Half of a hollow stalk that hangs a spray atomizer under a drone's rotor; a mirrored half closes it. Datum: z = 0 at the rotor head's centre, z up, x outward along the arm.

- Above: a fixed tube on the z axis, 19 mm outside, ends at z = −178. It has a 3 mm wide groove, 17.6 mm across, at z = −144, and a 5.3 mm cross hole at z = −168 along y.
- The turning hub reaches down to z = −139 near the axis.
- Below: the atomizer's cup, axis at x = −92, has a 3 mm groove, 45.6 mm across, at z = −364.
- A 23 mm wide valve, its axis at x = −80, plugs into the cup from above, and the top of its body is at z = −302. A 14 mm inlet rises from its top, leaning 38° toward +x. It must not work loose.
- A 10 mm hose and leads pass inside.
- Carries about 0.25 kg, with vibration and chemicals.
- Must open for service; 60,000 a year.

Hose, valve and leads can't be threaded through a closed bend, so the stalk splits lengthwise and the halves close round everything. Each is moulded in glass-filled nylon, with a wall of 2.75 mm measured level, which leaves about 2 mm square to the skin where the stalk slants most.

Neither joint needs its own screws. The upper mouth closes into the tube's groove and the lower one into the cup's, so the halves lock both ends when they are joined. A ring inside, just above the tube's end, steadies it at a second height, and a 5 mm peg enters the cross hole to stop the stalk turning.

The stalk starts at z = −143, 4 mm below the hub, as a 30 mm neck. It swells to 70 mm where the hose bends across to the atomizer, then narrows to 62 mm at the cup.

A rib inside stands over the valve's top and keeps it plugged in. Four bosses with 2.2 mm pilot holes take self-tapping screws, so the stalk opens with a screwdriver.

The bosses stand half outside the skin and half inside, and the two sides leave the mould in opposite directions. Outside they narrow away from the split. With that same lean inside, they would widen by 0.1 mm toward the split and catch on the core, and a ring with plain flat faces would have no draft. So the bosses' inner sides, which run on into the wall, and both faces of the ring lean 0.6° the other way. Each is thinnest at the split, where the ring measures 2.2 mm.

The model, in CadQuery:

```python
"""Stalk shell."""

from math import radians, tan
import cadquery as cq

DRAFT, CORE_DRAFT = 1, 0.6
WALL = 2.5
STALK_ROWS = [(-143, 0, 30), (-163, 0, 30), (-184, -1, 33), (-204, -7, 41), (-226, -20, 52), (-248, -36, 61),
              (-270, -54, 67), (-292, -72, 70), (-314, -86, 69), (-338, -92, 66), (-365, -92, 62)]  # z, x, diameter
SUPPORT_D = 19
SUPPORT_END = -178
SUPPORT_NECK = 17.6
PEG_D = 5
PEG_Z = -168
STALK_SCREWS, STALK_BOSS = [(-14.5, -158), (14.5, -158), (-124.5, -350), (-59.5, -350)], 7
ATOMIZER_X = -92
ATOMIZER_Z = -372
CUP_D = 48
CUP_H = 32


def pin(diameter, at, y, length, draft):
    """A round pin at (x, z), running along Y from y and narrowing by the draft."""
    end = diameter / 2 - abs(length) * tan(radians(draft))
    return cq.Solid.makeCone(diameter / 2, end, abs(length), cq.Vector(at[0], y, at[1]), cq.Vector(0, length, 0))


def stalk_form(wall=0):
    rows = [
        cq.Workplane(cq.Plane((x, 0, z), (0, -1, 0), (0, 0, 1))).circle(diameter / 2 - 1.1 * wall).val()
        for z, x, diameter in STALK_ROWS
    ]
    top = STALK_ROWS[0][0] - wall - 0.01
    bottom = STALK_ROWS[-1][0] + wall + 0.01
    reach = 50
    lean = reach * tan(radians(CORE_DRAFT))
    ends = (
        cq.Workplane("YZ")
        .polyline([(-reach, bottom - lean), (reach, bottom + lean), (reach, top - lean), (-reach, top + lean)])
        .close()
        .extrude(200, both=True)
    )
    return cq.Workplane(obj=cq.Solid.makeLoft(rows)).intersect(ends)


pilot = 2.2
skin = stalk_form(WALL / 2)

# thinnest at the split, to leave the core
collar = (
    cq.Workplane("XY", origin=(0, 0, SUPPORT_END + 1))
    .circle(28 / 2)
    .circle(SUPPORT_D / 2)
    .extrude(2 + WALL)
    .intersect(
        cq.Workplane("XZ", origin=(0, 15, SUPPORT_END + 2 + WALL / 2))
        .rect(30, WALL)
        .extrude(16, taper=CORE_DRAFT)
    )
)

half = cq.Workplane("XZ").rect(800, 800).extrude(-100)
support_mouth = cq.Workplane("XY", origin=(0, 0, STALK_ROWS[0][0])).circle(SUPPORT_NECK / 2).extrude(-(WALL + 1))
cup_mouth = (
    cq.Workplane("XY", origin=(ATOMIZER_X, 0, STALK_ROWS[-1][0]))
    .circle((CUP_D - 2.4) / 2)
    .extrude(WALL + 1)
)

shell = (
    stalk_form()
    .cut(stalk_form(WALL))
    .union(collar)
    .intersect(half)
    .cut(support_mouth)
    .cut(cup_mouth)
    .union(pin(PEG_D, (0, PEG_Z), 13.4, -5.6, DRAFT))  # keys the stalk to its support
)

# keeps the valve in its duct
stop = (
    cq.Workplane("XZ", origin=(ATOMIZER_X + 5.4, 40, ATOMIZER_Z + CUP_H + 43.1))
    .placeSketch(cq.Sketch().rect(3.6, 10.8).vertices().fillet(1.5))
    .extrude(36.5, taper=CORE_DRAFT)
)
shell = shell.union(stop.intersect(skin))

for at in STALK_SCREWS:
    shell = (
        shell.union(pin(8, at, 0, STALK_BOSS, DRAFT))
        # inside the skin it covers the boss, and leans the other way to leave the core
        .union(skin.intersect(pin(8.2, at, 0, 20, -CORE_DRAFT)))
        .cut(pin(pilot, at, 0, STALK_BOSS, -CORE_DRAFT))
        .cut(pin(6, at, STALK_BOSS, 20, -DRAFT))
    )

result = shell
```
